The torch of a gas cutter slides vertically in this part, driven by a rack and pinion, and must stay where it is set.

Datum: torch axis x = y = 0; the head's top face z = 0.

- Torch barrel: 20 mm, ground. Its tip is at z = -152 and may stray 0.3 mm from the axis at most.
- The head has a 44 mm bore, free for 3 mm of depth, below which a gear turns, and M4 threads at (±18.5, 18.5) and (-18.5, -18.5).
- Rack on the barrel: 6 mm wide, tooth tips at y = -13.8.
- Pinion: axis along x at y = -18.04, z = 29; teeth 11.7 mm across and 8 mm long, centred on x = 0; 6 mm shaft. A bush with an M14 x 1 thread carries it on the +x side, seated at x = 20.
- A stop must enter the barrel's 4.1 mm slot on the -x side at z = 13.
- Torch and hoses weigh about 10 N.
- A gear case stands beyond y = -24.3, and beyond y = -28.9 where z > 5 and x > -23.
- 300 a year, for dusty outdoor use.

A flange, a tall guide and bosses in three directions make a poor part to cut from bar, so it is sand-cast in A356. The spigot and the torch's bore are then machined in one set-up, which puts the torch on the head's axis.

The bore is 20.06 mm and 41.8 mm long. Tilted as far as the clearance allows, the torch moves its tip by 0.06/41.8 x 171 = 0.25 mm.

To hold the height, the top of the guide is slit 1.5 mm wide. A friction screw across two ears draws it onto the barrel. It can be set so that the torch stays put but still moves under the handwheel.

A 6.3 mm way is broached for the rack. The pinion's room is 13 mm across and open from +x, so the pinion goes in with the torch in place, and the threaded bush closes it. The far end of its shaft runs in a reamed 6 mm hole. An M4 thread in a small boss takes the stop screw.

The part in CadQuery (millimetres):

```python
"""Torch holder. Heights are measured from the plate to be cut: the head's top face, z = 0 in the brief, lies at z = 160 here."""

import math
import cadquery as cq

UP = (0, 0, 1)
DOWN = (0, 0, -1)
RIGHT = (1, 0, 0)
LEFT = (-1, 0, 0)
CLEAR = {2: 2.2, 3: 3.4, 4: 4.5, 5: 5.5, 6: 6.6, 8: 9}
DRAFT = 1.3
STOCK = 1.5
CAST_EDGE = 1.5
LEAD = 0.5
PLAY = 0.04
SHELL_D = 44
HEAD_W = 48
HEAD_TOP_Z = 160
CASE_BACK_Y = -24
COVER_T = 5
HOLDER_D, HOLDER_TOP_Z, HOLDER_SCREW, HOLDER_SPIGOT, HOLDER_BORE = 29, 200, 18.5, 1.8, 20.06
EAR_W, EAR_Y, EAR_Z, SLIT_W, SLIT_LOW_Z, STOP_Z, STOP_X = 14, 18.5, 195, 1.5, 186, 173, -15.5
SLIT_SAW_D, SLIT_SAW_Y = 40, 28.5
LIFT_MODULE = 0.8
LIFT_TEETH = 12
LIFT_SHIFT = 0.3
LIFT_Z = 189
RACK_W = 6
RACK_PITCH_Y = -13
LIFT_Y = RACK_PITCH_Y - LIFT_MODULE * (LIFT_TEETH / 2 + LIFT_SHIFT)
LIFT_BOSS_D = 21
LIFT_BOSS_X = 20
LIFT_BACK_X = -11
LIFT_FACE = 8
LIFT_SHAFT_D = 6


def rod(d, length, at, way=UP):
    return cq.Workplane(cq.Plane(at, None, way)).circle(d / 2).extrude(length)


def block(xs, ys, zs):
    return cq.Workplane("XY", origin=(xs[0], ys[0], zs[0])).box(xs[1] - xs[0], ys[1] - ys[0], zs[1] - zs[0], centered=False)


def seat(d, depth, at, way):
    """A bore with a lead-in at its mouth."""
    lead = cq.Solid.makeCone(d / 2 + LEAD, d / 2, LEAD, cq.Vector(*at), cq.Vector(*way))
    return rod(d, depth, at, way).union(cq.Workplane(obj=lead))


def oblong(ys, zs, r=0):
    sketch = cq.Sketch().rect(ys[1] - ys[0], zs[1] - zs[0])
    if r:
        sketch = sketch.vertices().fillet(r).reset()
    return cq.Workplane("YZ", origin=(0, sum(ys) / 2, sum(zs) / 2)).placeSketch(sketch)


def drafted(profile, amount, both=False, edge=CAST_EDGE, draft=DRAFT):
    """A cast body that narrows away from the parting, with rounded far edges."""
    far = cq.selectors.DirectionMinMaxSelector(profile.plane.zDir, True)
    body = profile.extrude(amount, taper=draft).faces(far).edges().fillet(edge)
    if both:
        body = body.union(body.mirror("YZ"))
    return body


HOLDER_SCREWS = [(HOLDER_SCREW, HOLDER_SCREW), (-HOLDER_SCREW, HOLDER_SCREW), (-HOLDER_SCREW, -HOLDER_SCREW)]
RACK_WAY_W, RACK_WAY_Y = RACK_W + 0.3, RACK_PITCH_Y - LIFT_MODULE - 0.4


def holder_casting():
    low, half, back = HEAD_TOP_Z - HOLDER_SPIGOT - STOCK - 0.4, HEAD_W / 2, HOLDER_SCREW + 6

    # flange
    flange = drafted(oblong((CASE_BACK_Y + 0.3, back + 2), (low, HEAD_TOP_Z + COVER_T + 0.4)), half, both=True, edge=1, draft=1)
    plan = (
        cq.Workplane("XY")
        .polyline([(-half - 1, -40), (half + 1, -40), (half + 1, back - 1), (0, back), (-half - 1, back - 1)])
        .close()
        .extrude(HOLDER_TOP_Z)
        .edges("|Z")
        .edges(">>Y[-2]")
        .fillet(7)
    )

    # round cast boss with drafted ends
    cone = HOLDER_D / 2 * math.tan(math.radians(2 * DRAFT))
    boss = (
        cq.Workplane("XZ")
        .polyline([(0, HEAD_TOP_Z - cone), (HOLDER_D / 2, HEAD_TOP_Z), (HOLDER_D / 2, HOLDER_TOP_Z), (0, HOLDER_TOP_Z + cone)])
        .close()
        .revolve()
        .edges("%CIRCLE")
        .fillet(CAST_EDGE)
    )

    # the inside corner runs round the boss on top of the flange
    reach, top = HOLDER_D / 2 + 1.5, HEAD_TOP_Z + COVER_T
    corner = cq.selectors.BoxSelector((-reach, -reach, top - 1), (reach, reach, top + 2), boundingbox=True)
    body = flange.intersect(plan).union(boss).edges(corner).fillet(2)

    # rack way, lift boss, clamp ears and stop boss
    rack = drafted(oblong((RACK_WAY_Y - 4, -5), (HEAD_TOP_Z + 2, HOLDER_TOP_Z - 0.5), 2), RACK_W / 2 + 4, both=True)
    lift = drafted(cq.Workplane("YZ", origin=(0, LIFT_Y, LIFT_Z)).circle(LIFT_BOSS_D / 2), LIFT_BOSS_X + STOCK, edge=1, draft=1)
    lift_back = drafted(cq.Workplane("ZY", origin=(0, LIFT_Y, LIFT_Z)).circle(LIFT_BOSS_D / 2), -LIFT_BACK_X, draft=1)
    ears = drafted(oblong((8, EAR_Y + 5), (EAR_Z - 5, EAR_Z + 4.6), 3), EAR_W / 2, both=True, edge=1)
    stop = drafted(cq.Workplane("ZY", origin=(-11, 0, STOP_Z)).circle(5), -STOP_X - 11, edge=0.5)
    return body.union(rack).union(lift).union(lift_back).union(ears).union(stop)


holder = (
    holder_casting()
    .cut(block((-30, 30), (-30, 30), (HEAD_TOP_Z - 6, HEAD_TOP_Z)))
    .union(rod(SHELL_D - PLAY, HOLDER_SPIGOT, (0, 0, HEAD_TOP_Z), DOWN))
    .cut(rod(LIFT_BOSS_D + 2, 3, (LIFT_BOSS_X, LIFT_Y, LIFT_Z), RIGHT))
    .cut(block((-RACK_WAY_W / 2, RACK_WAY_W / 2), (RACK_WAY_Y, 0), (HEAD_TOP_Z - 6, HOLDER_TOP_Z + 3)))
    .cut(block((-SLIT_W / 2, SLIT_W / 2), (0, 30), (SLIT_LOW_Z, HOLDER_TOP_Z + 3)))
    .cut(rod(SLIT_SAW_D, SLIT_W, (-SLIT_W / 2, SLIT_SAW_Y, SLIT_LOW_Z), RIGHT))
)

# torch bore and flange holes
holder = holder.cut(seat(HOLDER_BORE, HOLDER_TOP_Z - HEAD_TOP_Z + HOLDER_SPIGOT + 1, (0, 0, HEAD_TOP_Z - HOLDER_SPIGOT), UP))
holder = holder.cut(
    cq.Workplane("XY", origin=(0, 0, HEAD_TOP_Z)).pushPoints(HOLDER_SCREWS).circle(CLEAR[4] / 2).extrude(COVER_T + 1)
)

# pinion room, M14 x 1 thread for the bush, journal
holder = (
    holder.cut(rod(13, LIFT_BOSS_X + LIFT_FACE / 2 + 0.2, (LIFT_BOSS_X, LIFT_Y, LIFT_Z), LEFT))
    .cut(rod(14, 10, (LIFT_BOSS_X, LIFT_Y, LIFT_Z), LEFT))
    .cut(seat(LIFT_SHAFT_D, -LIFT_BACK_X - LIFT_FACE / 2, (-LIFT_FACE / 2 - 0.2, LIFT_Y, LIFT_Z), LEFT))
)

# M4 clamp screw, threaded in the far ear, and M4 stop screw
holder = (
    holder.cut(rod(4, EAR_W, (-EAR_W / 2, EAR_Y, EAR_Z), RIGHT))
    .cut(rod(CLEAR[4], EAR_W / 2, (-EAR_W / 2, EAR_Y, EAR_Z), RIGHT))
    .cut(rod(4, 8, (STOP_X, 0, STOP_Z), RIGHT))
)

result = holder
```
